Each tine of a small hydraulic grab turns through 65° on one pin, and this is that pin. It must come out with hand tools when a tine is changed.

Working from the middle of the joint outward: the tine's two side plates are 1.5 mm thick and 12 mm over their outer faces. The fork's ears stand 12.8 mm apart and are 2 mm thick. All holes are reamed to 4 mm. There is 6 mm of free room beyond each ear for what stays there, and the way along the pin's line is clear for 20 mm, to draw it out.

The cylinder loads the joint with 167 N. A sideways knock on the tip adds a tipping moment of 1.8 N·m. The joint is greased, but lives in sand and wet. Yearly need: 1,500.

Wet and grit point to stainless; 303 turns and taps easily. The pin is 3.96 mm across, so it runs in the 4 mm holes with 0.04 mm of play.

The worst ear carries 167 / 2 + 1,800 / 14.8 = 205 N, acting 2.15 mm from the tine's side plate: 441 N·mm. The tapped end lies under that section, and the hollow pin there sees about 86 MPa, which 303 bears easily.

An 8 mm head, 1.2 mm thick, holds one end. The other is tapped M2.5, 5.5 mm deep, for a screw and washer. The shank is 17.2 mm long where the fork measures 16.8, so the washer clamps on the pin's end and leaves the fork free. A 0.3 mm chamfer leads it in.

CAD program (CadQuery, mm):

```python
"""Pivot pin."""

from math import radians, tan
import cadquery as cq

MEDIUM_T = 2
FORK_PLAY = 0.4
PIN_PLAY = 0.04
PIN_D, PIN_HEAD_D, PIN_HEAD_T, PIN_SCREW, PIN_TAP_DEPTH = 4, 8, 1.2, 2.5, 5.5
LEAD_IN = 0.3
SPINE_W = 12
BASE_EAR_GAP = SPINE_W + 2 * FORK_PLAY
BASE_EAR_W = BASE_EAR_GAP + 2 * MEDIUM_T


def half_section(points):
    """The sketch of a turned piece, from (radius, z) corners."""
    return cq.Workplane("XZ").polyline(points).close()


def bore(end, diameter, depth):
    """A drilled hole up from the height end; depth runs to the drill's 140 degree tip."""
    cone = diameter / 2 * tan(radians(20))
    section = half_section([(0, end), (diameter / 2, end), (diameter / 2, end + depth - cone), (0, end + depth)])
    return section.revolve(360, (0, 0), (0, 1))


def pin_profile(diameter, grip, head_d):
    """A headed pin from its head's face down; it stands proud of the fork, so that its washer leaves it free."""
    r, end = (diameter - PIN_PLAY) / 2, -grip - FORK_PLAY
    return [(0, end), (r - LEAD_IN, end), (r, end + LEAD_IN), (r, 0), (head_d / 2, 0),
            (head_d / 2, PIN_HEAD_T - LEAD_IN), (head_d / 2 - LEAD_IN, PIN_HEAD_T), (0, PIN_HEAD_T)]


diameter = PIN_D
grip = BASE_EAR_W
head_d = PIN_HEAD_D

end = -grip - FORK_PLAY
result = (
    half_section(pin_profile(diameter, grip, head_d))
    .revolve(360, (0, 0), (0, 1))
    .faces("<Z")
    .workplane(origin=(0, 0, end))
    .hole(PIN_SCREW, PIN_TAP_DEPTH)
    .cut(bore(end, 2.05, PIN_TAP_DEPTH + 1.5))
)
```
